We need a ring that sets the height between two fixed blade rows in a turbomolecular pump. Each row is two loose halves, 153.88 mm across; the ring must also hold the lower pair, 3 mm thick, together.

Take the lower row's top face as zero. The next row rests on the ring at 5 mm. Under the lower row, from -3 to -5 mm, is a spigot of 153.88 mm to centre on. The ring above centres on yours with a 154 mm bore that comes down to 3.5 mm. The housing's bore is 158 mm. Inside the ring, a rotor row 146 mm across turns between 1 and 4 mm.

A spring loads the stack with 190 N. Gas that creeps up along the housing must return to the blades at every ring. The ring sees vacuum and an 80 °C bake. We build 1,600 a year.

One turned section does all three jobs: spacing, holding and centring. The body is 5 mm high with a 148 mm bore, which leaves 1 mm round the rotor's tips.

A skirt of 154 mm bore reaches 4.5 mm down. It encloses the 3 mm halves and laps 1.5 mm over the spigot below. Outside it measures 157.88 mm, so the housing centres it too. The upper part is stepped in to 153.88 mm and is the spigot for the next ring.

That step leaves a gallery against the housing, where creeping gas gathers. Sixteen 2.5 mm holes lead it inward to the rotor row. They offer 16 × π/4 × 2.5² = 79 mm², while the 0.06 mm gap round the skirt passes only π × 158 × 0.06 = 30 mm².

The 190 N is slight for such a ring, so 6061 is strong enough. It is turned from hollow bar, then drilled.

The part in FreeCAD (millimetres):

```python
"""Exhaust spacer."""

import FreeCAD as App
import Part
from FreeCAD import Vector

WIDE_PLAY = 0.12
EDGE = 0.5
THROAT_D = 148
STACK_D = 158
EXHAUST_HEIGHT = 3
GAP = 1
STATOR_D = 154
SPACER_STEP = 2
GALLERY_Z, RETURN_D, RETURN_Z, RETURNS = 1, 2.5, 2.5, 16


def section(*corners):
    """Half section of a round piece from corners (diameter, height); a third number is a chamfer."""
    places = [Vector(d / 2, 0, z) for d, z, *_ in corners]
    points = []
    for i, corner in enumerate(corners):
        if len(corner) == 3:
            for neighbour in (places[i - 1], places[(i + 1) % len(places)]):
                points.append(places[i] + (neighbour - places[i]).normalize() * corner[2])
        else:
            points.append(places[i])
    return Part.Face(Part.makePolygon(points + points[:1]))


def make_spacer(stage_height, returns=RETURNS):
    """Stands on a stator's rim; its skirt holds both halves together and centres on the ring below.

    Gas that creeps up behind the stack gathers in the gallery over each skirt and returns to the blades; vent air takes the same way."""
    top, skirt = stage_height + 2 * GAP, -(stage_height + SPACER_STEP - EDGE)
    outside, spigot = STACK_D - WIDE_PLAY, STATOR_D - WIDE_PLAY
    profile = section((THROAT_D, 0), (STATOR_D, 0), (STATOR_D, skirt, 0.3), (outside, skirt), (outside, GALLERY_Z, 0.3),
                      (spigot, GALLERY_Z), (spigot, top, 0.3), (THROAT_D, top))
    spacer = profile.revolve(Vector(0, 0, 0), Vector(0, 0, 1), 360)
    hole = Part.makeCylinder(RETURN_D / 2, STACK_D - THROAT_D, Vector(STACK_D / 2, 0, RETURN_Z), Vector(-1, 0, 0))
    return spacer.cut([hole.rotated(Vector(0, 0, 0), Vector(0, 0, 1), 360 * i / returns) for i in range(returns)])


result = make_spacer(EXHAUST_HEIGHT)
Part.show(result)
```
